A rack drawer is locked by a sliding pin at each side of its lid, which enters a hole in the fixed rail and is drawn in by a crank. Positions are from the lid's centre line. The rail is 2 mm thick with its inner face 218 out, and its hole is 7.8 mm wide front to back. Its front edge, which the pin meets as the drawer closes, is a bend rounded to 4 mm. The pin runs in two cheeks with 6.2 mm bores, at 182.5 to 185.5 and 211.5 to 214.5. A spring between them pushes it outward, and it must stop against the outer cheek. The crank's slot, 3.4 wide, takes a driver 133.4 out when locked and moves it 4.8 inward; the crank's top face is 2.0 below the pin's axis. Pulling the locked drawer may load one pin with 100 N. Pushing the drawer home must press the pin in by itself. Each console has two: 6,000 a year.

The pin is 6 mm free-cutting steel bar, turned, milled and nickel plated, 92.8 mm long. Locked, its tip is 221.2 mm out, 1.2 past the rail; withdrawn, it is at 216.4 and clears the rail by 1.6.

The nose has a ramp at 30 degrees to its end face on the side that meets the rail as the drawer closes, so the rail pushes the pin in. The opposite side stays straight and takes the pull.

A 4 mm groove holds an E-clip, which carries the spring and stops at the outer cheek. It is the weakest section: 100 N gives about 560 N mm there, or 90 MPa.

Flats leave the tail 3.4 mm thick, 0.3 mm above the crank; a full round would cut 1 mm into it. A 3 mm cross hole holds a spring pin as the driver. The flats are on both faces, so the same pin turned over fits the other side.

The model, in CadQuery:

```python
"""Lock pin. Along x, its nose at the origin. The ramp faces the rack, so that the rail's front edge cams it in. Ramp, shank and peg are greased."""

import math
import cadquery as cq

STROKE = 6
PIN_D = 6
PIN_Y = 9
PIN_TIP = 221.2
PIN_BEVEL = -2.5
PIN_RAMP = 30
CRANK_X = 131
BAR_ARM = 20
PIN_ARM = 16
PEG_D = 3
PIN_STROKE = STROKE * PIN_ARM / BAR_ARM
PIN_PEG = (CRANK_X + PIN_STROKE / 2, PIN_Y)
PIN_END, PIN_FLATS = PIN_PEG[0] - 5, (12, 3.4)  # length of the flats that lie over the crank, and across them
SUPPORT_X = 198.5
SUPPORT_L = 32
SUPPORT_T = 3
CLIP_T, CLIP_GROOVE = 0.7, 4  # DIN 6799 4
CLIP_X = SUPPORT_X + SUPPORT_L / 2 - SUPPORT_T - CLIP_T
SIDES = (-1, 1)

tail = PIN_END - PIN_TIP
pin = (
    cq.Workplane("YZ", origin=(tail, 0, 0))
    .circle(PIN_D / 2)
    .extrude(-tail)
    .faces(">X")
    .edges()
    .chamfer(0.3)
)
groove = (
    cq.Workplane("YZ", origin=(CLIP_X - PIN_TIP, 0, 0))
    .circle(PIN_D)
    .circle(CLIP_GROOVE / 2)
    .extrude(CLIP_T + 0.1)
)
ramp = (
    cq.Workplane("XY")
    .polyline([
        (0, PIN_BEVEL),
        (0, PIN_BEVEL + PIN_D),
        (-PIN_D * math.tan(math.radians(PIN_RAMP)), PIN_BEVEL + PIN_D),
    ])
    .close()
    .extrude(PIN_D, both=True)
)
pin = pin.cut(groove).cut(ramp)
for s in SIDES:
    flat = cq.Workplane("XY", origin=(tail, 0, s * (PIN_FLATS[1] + PIN_D) / 2)).box(
        PIN_FLATS[0], 2 * PIN_D, PIN_D, centered=(False, True, True)
    )
    pin = pin.cut(flat)
peg_hole = (
    cq.Workplane("XY", origin=(PIN_PEG[0] - PIN_TIP, 0, 0))
    .circle(PEG_D / 2)
    .extrude(PIN_D, both=True)
)
pin = pin.cut(peg_hole)  # for a spring pin, ISO 8752

result = pin
```
